Two hundred of these a year connect a hollow-shaft gearbox to the drive wheel of an indoor tug. Take the outer face of the frame's side plate as zero, outward positive. The gearbox has a 25 mm keyed bore from -8 to -107 mm. Two 6206 bearings with a spacer between them fill 3 to 51 mm. The wheel has a keyed 30 mm bore; its hub reaches from 61 to 93 mm and is held by a washer and an M20 x 1 locknut, together 12.6 mm thick. A cover's inner face stands at 115 mm.

The torque is 43 N m rated and 86 N m at peak, in both directions. The wheel's load is 1.7 kN at 73 mm, and up to 0.9 kN sideways at the tyre, 100 mm from the axis.

The wheel has to come off by its nut alone, so the axle holds its bearings without the wheel's help. A 37 mm collar between 51 and 61 mm separates the two: the bearings' inner rings are held between it and a circlip at 3 mm, and the wheel is clamped against its other side. The wheel's seat ends 1 mm inside the hub, so the nut presses on the wheel and not on the shaft.

Bending at the outer bearing is 1.7 x 30 + 0.9 x 100 = 141 N m, or 53 MPa in 30 mm. Torsion is highest in the 25 mm stub. Counting only the 21 mm left beside the keyway, 86 N m gives 47 MPa, which is low for C45.

The hub has room for a 25 mm key, whose flank sees about 110 MPa at peak torque. The axle is turned from both ends, and the bearing seats are ground to 30.01 mm.

The model, in CadQuery:

```python
"""Axle."""

import math
import cadquery as cq

SLIP = 0.04
LEAD_IN = 1
CENTRE_HOLE = 4
BEARING_D = 30
BEARING_W = 16
BEARING_Z = 3
SPACER_L = 16
BEARING_SEAT = 30.01
BEARING_END = BEARING_Z + 2 * BEARING_W + SPACER_L
AXLE_CLIP = (28.6, 1.5, 1.6)
AXLE_TAIL = -105
AXLE_STEP = -3
AXLE_END = 109
STUB_D = 25
COLLAR_D = 37
COLLAR_L = 10
WHEEL_HUB_L = 32
NUT_D = 20
WHEEL_SEAT = BEARING_END + COLLAR_L
WHEEL_END = WHEEL_SEAT + WHEEL_HUB_L
KEY_H = 7
KEY_DEEP = 4
KEYWAY_W = 7.97
AXLE_KEYS = ((STUB_D, -60, 50), (BEARING_D, WHEEL_SEAT + 15.5, 25))  # shaft, middle, length


def tan(a):
    return math.tan(math.radians(a))


def turned(profile):
    """Revolves a profile of (diameter, z) about z."""
    points = [(d / 2, z) for d, z in profile]
    return cq.Workplane("XZ").polyline(points).close().revolve(360, (0, 0, 0), (0, 1, 0))


def axle_profile():
    """The turned outline from the inner end to the threaded end, as (diameter, z)."""
    stub, seat, groove, c = STUB_D - SLIP, BEARING_D - SLIP, BEARING_Z - AXLE_CLIP[2], LEAD_IN
    return [(stub - 2 * c, AXLE_TAIL), (stub, AXLE_TAIL + c), (stub, AXLE_STEP), (BEARING_D - 2 * c, AXLE_STEP), (BEARING_SEAT, AXLE_STEP + c),
            (BEARING_SEAT, groove), (AXLE_CLIP[0], groove), (AXLE_CLIP[0], BEARING_Z), (BEARING_SEAT, BEARING_Z), (BEARING_SEAT, BEARING_END),
            (COLLAR_D - c, BEARING_END), (COLLAR_D, BEARING_END + c / 2), (COLLAR_D, WHEEL_SEAT - c / 2), (COLLAR_D - c, WHEEL_SEAT), (seat, WHEEL_SEAT),
            (seat, WHEEL_END - 2 * c), (seat - 2 * c, WHEEL_END - c), (NUT_D - 2, WHEEL_END - c), (NUT_D - 2, WHEEL_END + 2), (NUT_D, WHEEL_END + 2),
            (NUT_D, AXLE_END - c), (NUT_D - 2 * c, AXLE_END)]


axle = turned([(0, AXLE_TAIL + CENTRE_HOLE), (2 * CENTRE_HOLE * tan(30), AXLE_TAIL), *axle_profile(), (0, AXLE_END)])
for shaft, middle, length in AXLE_KEYS:
    key = cq.Workplane("ZX", origin=(0, shaft / 2 - KEY_DEEP, middle)).slot2D(length, KEYWAY_W).extrude(KEY_H)
    axle = axle.cut(key)

result = axle
```
